Four vertical posts of 25 mm keep a robot's lifting platform from moving sideways over its 50 mm stroke, and this part holds the bushes they slide in. From the robot's centre the posts stand at x = ±82, y = ±93. The bushes are 28 outside, flanged, and need a firm press fit. Four chassis supports, 211.3 above the floor, offer fixing points at x = -108 and 36, y = ±106. The platform sinks to 230.5. Under it hang a ring of screw heads 173 mm across and 8 high, a camera inside that ring, a sensor of 8 mm at x = -100, y = 45 that reaches down to 211.5, and a gearbox ahead of x = -121. Cranks turn beyond y = ±133. Starting and braking put up to 0.5 kN sideways on each post. Quantity: 400 a year.

The posts bind if the four bushes don't match their pitch, so all four seats go into one plate and are bored in one set-up. Bushes set straight into a welded chassis would carry its errors.

The plate is S235, laser-cut to 224 x 236 and zinc-plated. At 7.94 thick it grips most of each bush's length. A post's 0.5 kN on a bush 25 x 11 is under 2 MPa. The front edge stops 3 short of the gearbox, the sides 15 short of the cranks.

A 180 mm opening lets the camera sink in and keeps clear of the screw heads, which would have only 3 mm left over solid plate. A slot 20 wide, open to the front, makes room for the sensor and its lead.

Four 6.6 holes take M6 screws, and their play lets the plate settle to the posts before it is tightened.

The model, in CadQuery:

```python
"""Guide plate. One plate holds all four bushes, in seats bored in one set-up, so that they match the posts' seats in the lifting platform.

x and y run from the robot's centre, with the front at -x; z = 0 is the plate's underside, 211.3 above the floor."""

import cadquery as cq

GUIDE_T = 7.94
LEAD_IN = 0.5
CLEAR = {3: 3.4, 4: 4.5, 5: 5.5, 6: 6.6, 8: 9}  # ISO 273, medium
SIDES = (-1, 1)  # left, right
BUSH_D = 28
POST_AT = (82, 93)
POSTS = [(e * POST_AT[0], s * POST_AT[1]) for s in SIDES for e in SIDES]
GUIDE_X = (-118, 106)
GUIDE_HALF = 118
GUIDE_OPENING = 180
GUIDE_SCREWS = [(x, s * 106) for s in SIDES for x in (-108, 36)]  # over the chassis supports
HOME_AT = (-100, 45)

result = (
    cq.Workplane("XY")
    .moveTo(sum(GUIDE_X) / 2, 0)
    .rect(GUIDE_X[1] - GUIDE_X[0], 2 * GUIDE_HALF)
    .extrude(GUIDE_T)
    .edges("|Z")
    .fillet(8)
    .faces(">Z")
    .workplane(origin=(0, 0, GUIDE_T))
    .hole(GUIDE_OPENING)
    .pushPoints([(GUIDE_X[0], HOME_AT[1])])  # home sensor
    .slot2D(2 * (HOME_AT[0] - GUIDE_X[0]) + 20, 20)
    .cutThruAll()
    .pushPoints(POSTS)
    .cskHole(BUSH_D, BUSH_D + 2 * LEAD_IN, 90)  # a chamfer at the mouth of each bore
    .pushPoints(GUIDE_SCREWS)
    .hole(CLEAR[6])
)
```
